Design a cross-frame for the slim rear of a drone's fuselage. It keeps the thin skin in shape and carries the aft end of an equipment deck. x runs from the centre plane, z up from the ground, in mm.

- Plastic skin, 1.1 thick. Outside, at the frame's smaller face, it is 102 wide and reaches from z 161 to 262, a slightly squared oval.
- The deck is 3 thick, with its underside at z 186. Two tabs, 16 wide and 3 long, reach the frame at x = ±18.
- Motor, servo and antenna leads and cooling air pass between x = ±25, from z 205 to 235.
- Deck load at 3 g: about 6 N here.
- Damp air, -20 to 60 °C; bonded in for life.
- 100 needed a year.

With only 6 N from the deck, this frame's real job is to hold the skin's shape. A flat plate does that, so I laser-cut it from 3 mm aircraft plywood and varnish its faces and the window's edge against damp. Plywood bonds well with epoxy and needs no tooling. The outer edge and the slots are sanded free of the laser's char and stay bare for the glue.

The outline follows the inside of the skin with 0.1 mm left for glue. It is cut to the smaller of the two faces, because the fuselage narrows aft and a square-edged plate would otherwise jam.

Two slots, 16.2 x 3.2 mm, take the deck's tabs and set its height during bonding. Above them, a window of 70 x 52 mm with 22 mm corners passes all the leads and the air. It leaves about 12 mm of wood at the top, 9 mm at the upper corners, 14 mm at the sides, and 8 mm between the window and the slots.

The model, in FreeCAD:

```python
"""Tail frame, drawn flat: the plate's y is the brief's z, and its thickness runs along z. In the skin's sizes, y runs aft."""

import math
import FreeCAD as App
import Part
from FreeCAD import Vector

GLUE = 0.1  # bond line
PLY = 3  # frames
HULL = [(-358, 7, 140, 154, 2), (-338, 32, 123, 171, 2.1), (-290, 62, 106, 200, 2.25), (-200, 90, 95, 234, 2.4), (-100, 101, 92, 257, 2.4),
        (0, 103, 92, 268, 2.4), (130, 99, 93, 273, 2.4), (270, 87, 103, 271, 2.35), (420, 68, 131, 266, 2.3), (570, 48, 167, 262, 2.2),
        (700, 34, 196, 262, 2.1), (800, 28, 209, 264, 2), (902, 25, 215, 265, 2)]
NOSE = HULL[0][0]
NOSE_TIP = NOSE - 1  # where the nose would close, 1 ahead of the first row
SHELL = 1.1
TAIL_FRAME = 542
DECK_Z = 186
TAB = 16


def oval_points(half, low, mid, high, full, count=24):
    points = []
    for k in range(count):
        c, s = math.cos(2 * math.pi * k / count), math.sin(2 * math.pi * k / count)
        r = (abs(c) ** full + abs(s) ** full) ** (-1 / full)
        points.append(Vector(half * c * r, mid + s * r * (high - mid if s > 0 else mid - low), 0))
    return points


def oval(*sizes):
    """A cross-section, drawn flat, from half width, belly, middle, back and fullness."""
    points = oval_points(*sizes)
    curve = Part.BSplineCurve()
    curve.interpolate(Points=points, PeriodicFlag=True, Parameters=[float(k) for k in range(len(points) + 1)])
    return Part.Face(Part.Wire([curve.toShape()]))


def hull_row(y):
    """Half width, belly, back and fullness at y, on fair curves through the rows."""
    us, u = [math.sqrt(r[0] - NOSE_TIP) for r in HULL], math.sqrt(y - NOSE_TIP)
    k = max(i for i in range(len(us) - 1) if us[i] <= u or i == 0)
    h, row = us[k + 1] - us[k], []
    t = (u - us[k]) / h
    for c in range(1, 5):
        rates = [(b[c] - a[c]) / (q - p) for a, b, p, q in zip(HULL, HULL[1:], us, us[1:])]
        slopes = [rates[0], *((a * (r - q) + b * (q - p)) / (r - p) for a, b, p, q, r in zip(rates, rates[1:], us, us[1:], us[2:])), rates[-1]]
        row.append((1 + 2 * t) * (1 - t) ** 2 * HULL[k][c] + t * (1 - t) ** 2 * h * slopes[k] + t * t * (3 - 2 * t) * HULL[k + 1][c] + t * t * (t - 1) * h * slopes[k + 1])
    return row


def hull_sizes(y, depth=0.0):
    """Half width, belly, middle, back and fullness, so deep under the outside."""
    row = hull_row(y)
    inset = [min(depth * math.hypot(1, (b - a) / 0.2), depth + 1.6) for a, b in zip(row, hull_row(y + 0.2))]
    low, high = row[1] + inset[1], row[2] - inset[2]
    return row[0] - inset[0], low, (low + high) / 2, high, row[3]


def frame_outline(y, depth=SHELL + GLUE):
    """The inside of the skin at a frame's smaller face, in x and z."""
    y = min((y, y + PLY), key=lambda at: hull_row(at)[0])
    return oval(*hull_sizes(y, depth))


def tab_slots(z, x):
    width, height = TAB + 0.2, PLY + 0.2
    return [Part.makeBox(width, height, PLY + 2, Vector(side * x - width / 2, z + PLY / 2 - height / 2, -1)) for side in (1, -1)]


frame = frame_outline(TAIL_FRAME).extrude(Vector(0, 0, PLY))

window = Part.makeBox(70, 52, PLY + 2, Vector(-35, 223 - 26, -1))
corners = [e for e in window.Edges if e.BoundBox.ZLength > PLY]
window = window.makeFillet(22, corners)

for cutter in tab_slots(DECK_Z, 18) + [window]:
    frame = frame.cut(cutter)

result = frame
Part.show(result)
```
